A pusher motor on a survey aircraft needs a piece that joins its plain shaft to the hub of a folding propeller. Distances run aft from the motor's boss, which is 10 mm across.

- Shaft: 5 mm diameter, ending at 12 mm. Two opposite flats, 4.2 mm apart and 5 mm long, are centred at 8 mm.
- Hub: 8 mm thick with an 8 mm bore. A 2.1 mm hole for a drive pin lies 7 mm off the axis.
- Behind the hub come a washer, 2.5 mm thick with a 6.2 mm bore, and an M6 lock nut up to 8 mm high.
- Torque: 0.9 N m. Thrust: 44 N toward the motor. Speed: up to 10,000 rpm.
- The hub must run true and come off without disturbing the shaft joint.
- 3,000 a year.

Running true at 10,000 rpm calls for the bore, hub seat and stud to share one axis, so the piece is turned from bar. 7075-T6 gives a strong M6 stud at low mass.

The bore is 5.02 mm and takes the full 12 mm of shaft. Two M3 set screws, 8 mm from the boss, press on the flats. With points 2 mm wide, each must press with 0.9 / 0.002 = 450 N to hold the torque.

The body is 20 mm across and 17 mm long, with a 24 mm flange at the motor end. Its rear shoulder takes the thrust, so the stud only clamps. A spigot of 7.96 mm centres the hub; at 7.5 mm long it stops short of the hub's rear face, so the washer grips the hub.

A 2 mm pin seat, 4.5 mm deep and 7 mm off the axis, carries the drive. The pin sees 0.9 / 0.007 = 129 N, or 41 MPa in shear.

CAD program (CadQuery, mm):

```python
"""Prop adapter. It sits on the 5 mm shaft; the hub goes on its spigot and the nut on its M6 stud."""

import cadquery as cq

SHAFT_D = 5
ADAPTER_D = 20
ADAPTER_LENGTH = 17
ADAPTER_FLANGE = (24, 4)
ADAPTER_BORE = 13
SET_SCREW_Z = 8
SPIGOT_D, SPIGOT_LENGTH, STUD_D, STUD_END, STUD_RELIEF = 8, 7.5, 6, 42, (4.6, 2)
DOWEL_D = 2
DOWEL_SEAT = 4
DOWEL_R = 7


def turned(*points):
    """A body of revolution about z from points (radius, z)."""
    return cq.Workplane("XZ").polyline(points).close().revolve(360, (0, 0, 0), (0, 1, 0))


SPIGOT_END = ADAPTER_LENGTH + SPIGOT_LENGTH
DOWEL_DEPTH, REAM_SHORT = DOWEL_SEAT + 0.5, 0.6

flange, body, spigot, stud, relief = ADAPTER_FLANGE[0] / 2, ADAPTER_D / 2, SPIGOT_D / 2 - 0.02, STUD_D / 2, STUD_RELIEF[0] / 2
adapter = turned(
    (0, ADAPTER_BORE), (2.4, ADAPTER_BORE), (2.4, ADAPTER_BORE - REAM_SHORT), (SHAFT_D / 2 + 0.01, ADAPTER_BORE - REAM_SHORT),
    (SHAFT_D / 2 + 0.01, 0.3), (SHAFT_D / 2 + 0.31, 0), (flange - 0.4, 0), (flange, 0.4), (flange, ADAPTER_FLANGE[1] - 0.5),
    (body, ADAPTER_FLANGE[1] + 1.5), (body, ADAPTER_LENGTH - 0.4), (body - 0.4, ADAPTER_LENGTH), (spigot, ADAPTER_LENGTH),
    (spigot, SPIGOT_END - 0.4), (spigot - 0.4, SPIGOT_END),
    (relief, SPIGOT_END), (relief, SPIGOT_END + STUD_RELIEF[1]), (stud, SPIGOT_END + STUD_RELIEF[1]),
    (stud, STUD_END - 0.7), (stud - 0.7, STUD_END), (0, STUD_END),
)

set_screws = cq.Workplane("YZ", origin=(0, 0, SET_SCREW_Z)).circle(1.5).extrude(ADAPTER_D / 2 + 1, both=True)
dowel = cq.Workplane("XY", origin=(DOWEL_R, 0, ADAPTER_LENGTH)).circle(DOWEL_D / 2).extrude(-DOWEL_DEPTH)

result = adapter.cut(set_screws).cut(dowel)
```
